The housing round a band knife's wheels has a fixed outer wall on which its door hangs.

Datum: the middle of the housing's sloping outer edge, 1,441 mm long, on the mid-plane of the steel plate that forms the housing's back.
- Back plate: 10 mm thick, with M5 threads in its edge at ±224 and ±671 mm along the slope.
- Door: about 12 kg, with its centre of mass 0.3 m from the hinges. Four weld-on hinges, with leaves 25 mm deep, turn on an axis 99.5 mm in front of the datum and 5 mm outside the wall. Along the slope they sit 638 mm below the datum and 143, 226 and 643 mm above it, so the outermost are 1.24 m apart in height. The closed door's lip ends 0.5 mm in front of the axis.
- The door opens by 186°. It must then rest on a rubber buffer, 25 mm across and 20 mm long, with an M8 stud and stay off a handwheel, 320 mm up the slope. The handwheel's rim comes to 50 mm in front of the datum, 116 mm outside the wall.
- Foam dust must stay out.
- Forty a year.

A long strip with one bent edge closes the side and carries the hinges. It is laser-cut from DC01, bent, and powder-coated after the hinges and a lug for the buffer are welded on.

The door pulls at its top hinge with roughly 12 × 9.81 × 0.3 / 1.24 = 28 N, which is little. I still take 3 mm sheet, because the hinges and the buffer's lug are welded to it.

The strip is 1,430 mm long, about 5 mm short at each end of the edge, and 105.5 mm wide. It covers the plate's edge and ends just behind the hinge axis. There a 25 mm flange turns inward. It matches the hinge leaves and stiffens the strip where the door hangs.

Four 5.5 mm holes meet the plate's threads.

Screwed into the strip itself, the buffer wouldn't keep the door off the handwheel. The door would lean on the buffer's side, only 15 mm from the hinge axis. That axis slopes by 14°, so the open door's weight would press there with roughly 12 × 9.81 × sin 14° × 0.3 × sin 6° / 0.015 = 60 N. The rubber would bend about 5 mm under that, and 2 mm is enough for the door to touch. So the M8 thread is in a lug of S235, 6 mm thick, 40 mm wide and 100 mm long, welded upright to the outside at the middle of the strip, well below the handwheel. The lug's front face lies 50 mm in front of the datum, and the thread 80 mm outside the wall, which is 75 mm from the hinge axis. There the door presses the buffer end-on, with about 12 N, and stays about 17 mm off the handwheel's rim.

The strip alone wouldn't keep foam dust out either. It leaves a 4.5 mm slot between the door's lip and the flange's rounded bend, and its ends are open: the next wall begins 13 mm below. So after coating, soft cellular rubber 8 mm thick is stuck to the flange's front between the hinge leaves, reaching out over the bend until it is flush with the strip's outer face, where the lip presses into it. It runs on past the strip by 5 mm at the top and 13 mm at the bottom, to close the corners. A rubber flap is stuck inside each end, standing out 6 mm at the top and 20 mm at the bottom.

The part in FreeCAD (millimetres), without the cellular rubber and the flaps:

```python
"""Left upper wall. x runs down the slope, y to the back and z inward from the outer face; the brief's datum is at (0, 1095, 0)."""

import math
import FreeCAD as App
import Part
from FreeCAD import Vector

BACK = Vector(0, 1, 0)
CLEAR = {3: 3.4, 4: 4.5, 5: 5.5, 6: 6.6, 8: 9, 10: 11, 12: 13.5, 16: 17.5}
FRAME_FRONT = 1100
PLATE_T = 10
PLATE_FRONT = FRAME_FRONT - PLATE_T
GUARD_FRONT = 975
GUARD_LIP = 20
SEAM = 2
DOOR_HINGE_Y, DOOR_WALL_T, DOOR_WALL_INSET = GUARD_FRONT + GUARD_LIP + 0.5, 3, 6
HOOD_TOP = 2435
HOOD_OUT = 1820
GUARD_SLOPE = 0.25
BOX_TOP = 1035
DOOR_BUFFER, DOOR_LUG_T = Vector(0, 1045, -80), 6  # on a lug outside the left upper wall; keeps the open door off the handwheel


def slope_x(z):
    """The sloping outside of the guards at this height."""
    return HOOD_OUT + GUARD_SLOPE * (HOOD_TOP - z)


def door_edge():
    """The hinged edge of the housing: its lower end and its upper end (x from the middle, z)."""
    return Vector(slope_x(BOX_TOP + SEAM), BOX_TOP + SEAM, 0), Vector(HOOD_OUT, HOOD_TOP, 0)


def wall_screws():
    """Where the fixed wall is screwed to the wheel plate's edge, from the wall's middle."""
    low, high = door_edge()
    reach = round((high - low).Length / 2 - 50)
    return [reach * k for k in (-1, -1 / 3, 1 / 3, 1)]


def tray(half, front, back, depth, t):
    """A sheet on z = 0 with a flange toward +z on its front edge. Outside sizes; the inside radius is t."""
    def pt(y, z):
        return Vector(-half, y, z)

    bend_y, bend_z = front + 2 * t, 2 * t
    c = math.sqrt(0.5)
    profile = Part.Wire([
        Part.LineSegment(pt(back, 0), pt(bend_y, 0)).toShape(),
        Part.Arc(pt(bend_y, 0), pt(bend_y - 2 * t * c, bend_z - 2 * t * c), pt(front, bend_z)).toShape(),
        Part.LineSegment(pt(front, bend_z), pt(front, depth)).toShape(),
        Part.LineSegment(pt(front, depth), pt(front + t, depth)).toShape(),
        Part.LineSegment(pt(front + t, depth), pt(front + t, bend_z)).toShape(),
        Part.Arc(pt(front + t, bend_z), pt(bend_y - t * c, bend_z - t * c), pt(bend_y, t)).toShape(),
        Part.LineSegment(pt(bend_y, t), pt(back, t)).toShape(),
        Part.LineSegment(pt(back, t), pt(back, 0)).toShape(),
    ])
    return Part.Face(profile).extrude(Vector(2 * half, 0, 0))


def door_wall():
    """The fixed outer wall of the housing, with a flange in front for the hinges."""
    low, high = door_edge()
    half = round((high - low).Length / 2) - DOOR_WALL_INSET
    wall = tray(half, DOOR_HINGE_Y + 3, FRAME_FRONT + 4, 25, DOOR_WALL_T)
    holes = [Part.makeCylinder(CLEAR[5] / 2, DOOR_WALL_T + 2, Vector(x, PLATE_FRONT + PLATE_T / 2, -1))
             for x in wall_screws()]
    return wall.cut(holes)


# cellular rubber and flaps are stuck on after coating
wall = door_wall()

# The buffer's lug, welded on; the buffer points to the front and meets the open door end-on
corners = [(-20, 0), (-20, -90), (-10, -100), (10, -100), (20, -90), (20, 0)]
points = [Vector(x, DOOR_BUFFER.y, z) for x, z in corners]
lug = Part.Face(Part.makePolygon(points + points[:1])).extrude(BACK * DOOR_LUG_T)
lug = lug.cut(Part.makeCylinder(8 / 2, DOOR_LUG_T + 2, DOOR_BUFFER - BACK, BACK))

result = wall.fuse(lug).removeSplitter()
Part.show(result)
```
